A two-phase stepper motor needs the sheets of its stator core. Centre everything on the motor's axis.

- The rotor inside is 26.4 mm across with 50 teeth; the air gap is 0.05 mm. Its tooth gaps are 1 mm wide.
- One step is 1.8°, from eight coils.
- Each coil is wound in place by a needle: 48 turns of 0.31 mm wire over insulation 0.9 mm thick, lying between radius 15.65 and 17.8.
- The end housings are 42.2 mm square and clamp the stack with four M3 screws on a 31 mm square.
- The stack is 21 mm high. It must hold together before it is clamped, and its last sheet, made separately, closes it flat. The stack's bore is then ground as one, to H6: the end housings centre in it, and they carry the rotor.
- The flux alternates at up to 625 Hz.
- 1,230,000 sheets a year.

Alternating flux calls for thin electrical steel, and over a million sheets a year call for a progressive die. I use M400-50A, 0.5 mm thick.

Eight poles stand 45° apart, which is 6¼ rotor teeth, so neighbouring poles are a quarter pitch apart and give the two phases. Each has six teeth on the rotor's 7.2° pitch, with round-bottomed gaps 1 mm wide and 0.65 deep, of which grinding leaves 0.6. The bore is punched at 26.4 mm, which leaves 0.05 mm a side to grind away to 26.5. Punched to 26.5 mm it would leave nothing to grind, and the sheets' scatter on their pegs would eat into the 0.05 mm air gap. The last sheet is ground with the others, so I ask its designer for a 26.4 mm bore too.

The poles are 4.2 mm wide, which leaves room for the coils beside them. The slots open into the bore through mouths of 1.4 mm, wide enough for a winding needle 1 mm across, with 0.2 mm to spare on each side. Behind the slots the yoke keeps 2.25 mm at the flats. The 3.4 mm screw holes lie behind the diagonal poles, where no slot thins the yoke.

Eight half-sheared pegs, 1.5 mm wide and 0.3 high, grip in the pits of the next sheet. That holds the stack without welding, which would short the sheets together.

CAD program (CadQuery, mm):

```python
"""Stator lamination as punched, with stock in its bore for grinding in the stack."""

from math import cos, radians, sin
import cadquery as cq

FRAME = 42.2
HOLE_SQUARE = 31
TIE_HOLE = 3.4
SHEET = 0.5
STATOR_CHAMFER, STATOR_CORNER_R = 7, 2
BORE, GRIND_STOCK = 26.5, 0.05  # the bore as ground in the stack; the stock is on the radius
POLES, POLE_TEETH, POLE_W = 8, 6, 4.2  # a pole is a little wider than its six teeth together
POLE_ANGLE = 360 / POLES
YOKE, SHOE_ROOT, SHOE_TIP, MOUTH = 18.85, 14.8, 14.6, 1.4  # the first three from the axis; the mouth's width
SLOT_R = 0.5
TOOTH_GAP, STATOR_GAP_DEPTH = 1, 0.6  # the depth from the ground bore
LOCK_D, LOCK_H, LOCK_AT = 1.5, 0.3, (12, 18.7)  # half-sheared interlocks
ROTOR_TEETH = 50
TOOTH_ANGLE = 360 / ROTOR_TEETH


def turned(point, angle):
    (a, b), c, s = point, cos(radians(angle)), sin(radians(angle))
    return a * c - b * s, a * s + b * c


STATOR_LOCKS = [turned(p, a) for a in range(0, 360, 90) for p in (LOCK_AT, LOCK_AT[::-1])]


def slot_points():
    """A winding slot that lies along x, from one shoe's tip round the yoke to the other's."""
    side = [(SHOE_TIP, -MOUTH / 2), turned((SHOE_ROOT, POLE_W / 2), -POLE_ANGLE / 2), turned((YOKE, POLE_W / 2), -POLE_ANGLE / 2)]
    return [*side, (YOKE / cos(radians(POLE_ANGLE / 2)), 0), *[(a, -b) for a, b in reversed(side)]]


def slot_cutter():
    """The slot as punched, with its mouth into the bore."""
    mouth = BORE / 2 - TOOTH_GAP
    return (
        cq.Workplane("XY")
        .polyline([(mouth, -MOUTH / 2), *slot_points(), (mouth, MOUTH / 2)])
        .close()
        .extrude(SHEET)
        .edges("|Z")
        .filter(lambda e: e.Center().x > BORE / 2)
        .fillet(SLOT_R)
    )


sheet = (
    cq.Workplane("XY")
    .rect(FRAME, FRAME)
    .extrude(SHEET)
    .edges("|Z")
    .chamfer(STATOR_CHAMFER)
    .edges("|Z")
    .fillet(STATOR_CORNER_R)
    .faces(">Z")
    .workplane(origin=(0, 0, 0))
    .hole(BORE - 2 * GRIND_STOCK)
    .rarray(HOLE_SQUARE, HOLE_SQUARE, 2, 2)
    .hole(TIE_HOLE)
)

slot = slot_cutter()
for p in range(POLES):
    sheet = sheet.cut(slot.rotate((0, 0, 0), (0, 0, 1), (p + 0.5) * POLE_ANGLE))

# The round-bottomed gaps between the teeth, one of each pole at a time
gap_length = 2 * TOOTH_GAP
gap_at = BORE / 2 + STATOR_GAP_DEPTH - gap_length / 2
for k in range(POLE_TEETH - 1):
    angle = (k - (POLE_TEETH - 2) / 2) * TOOTH_ANGLE
    gaps = (
        cq.Workplane("XY")
        .polarArray(gap_at, angle, 360, POLES)
        .slot2D(gap_length, TOOTH_GAP)
        .extrude(SHEET)
    )
    sheet = sheet.cut(gaps)

locks = cq.Workplane("XY").pushPoints(STATOR_LOCKS).circle(LOCK_D / 2).extrude(LOCK_H)

result = sheet.cut(locks).union(locks.translate((0, 0, SHEET)))
```
